A pool robot feels the walls ahead and behind with a rod that runs through its whole length. The wall pushes the rod in, and it stays there until the opposite wall pushes it back.
- It slides in two plastic sleeves with 10.4 mm bores and wipers for a 10 mm rod. The sleeves' outer ends are 515 mm apart.
- The stroke is 45 mm, ended by a ball at each end meeting its sleeve.
- Each ball has a blind M8 insert, 15 mm deep, with a flat face. The ball's centre is 16 mm beyond that face.
- A magnet collar with a 10.1 mm bore is clamped on between the sleeves.
- On its way the rod passes through a gap 12 mm wide.
- A ball may be pushed sideways with 65 N.
- Chlorinated water with sand. 300 a year.

The balls' seats must be the sleeves' 515 mm plus the 45 mm stroke apart: 560 mm. The wipers want a smooth 10 mm shaft, so the rod is bright 316 bar used as it comes. Only the ends are turned. At 10 mm it also passes the 12 mm gap.

Each end has an M8 stub, 12 mm long, which stays short of the insert's bottom. The balls are also the rod's stops, and on plain threads the knocks from the walls could work them loose. So the thread of each stub has a nylon patch, put on after turning. At its root a relief, 2.5 mm wide and 6.2 across, lets the ball screw right up against the rod's shoulder. The shoulder then takes the pushes from the wall.

With the rod fully out, the ball's centre is 61 mm from the sleeve, and the bore's support starts 7.5 mm further in. A side push of 65 N gives 65 x 68.5 / 98 = 45 MPa in the rod. At the relief the lever is only 16 mm, and the stress is about the same, 44 MPa.

CAD program (CadQuery, mm):

```python
"""Touch rod. Runs through the whole robot."""

import cadquery as cq

CLEAR_T = 6
FRONT_Y = -190
REAR_Y = 173
ROD_D = 10
ROD_STROKE = 45
ROD_THREAD = 12  # M8, with a nylon patch that keeps the ball from working loose
ROD_RELIEF = 2.5
SLEEVE_L = 50
BUMPER_GAP = 20
BUMPER_Y = {-1: FRONT_Y - BUMPER_GAP - CLEAR_T, 1: REAR_Y + BUMPER_GAP + CLEAR_T}  # outer faces
ROD_ENDS = (BUMPER_Y[-1] - SLEEVE_L - ROD_STROKE, BUMPER_Y[1] + SLEEVE_L)  # the rod stands fully forward
ROD_L = ROD_ENDS[1] - ROD_ENDS[0]

rod = cq.Workplane("XY").circle(ROD_D / 2).extrude(ROD_L).faces("<Z or >Z").edges().chamfer(0.3)

relief = cq.Workplane("XY").workplane(offset=-ROD_RELIEF).circle(3.1).extrude(ROD_L + 2 * ROD_RELIEF)

thread = (
    cq.Workplane("XY")
    .workplane(offset=-ROD_THREAD)
    .circle(4)
    .extrude(ROD_THREAD - ROD_RELIEF)
    .faces("<Z")
    .edges()
    .chamfer(0.8)
)

result = rod.union(relief).union(thread).union(thread.mirror("XY", (0, 0, ROD_L / 2)))
```
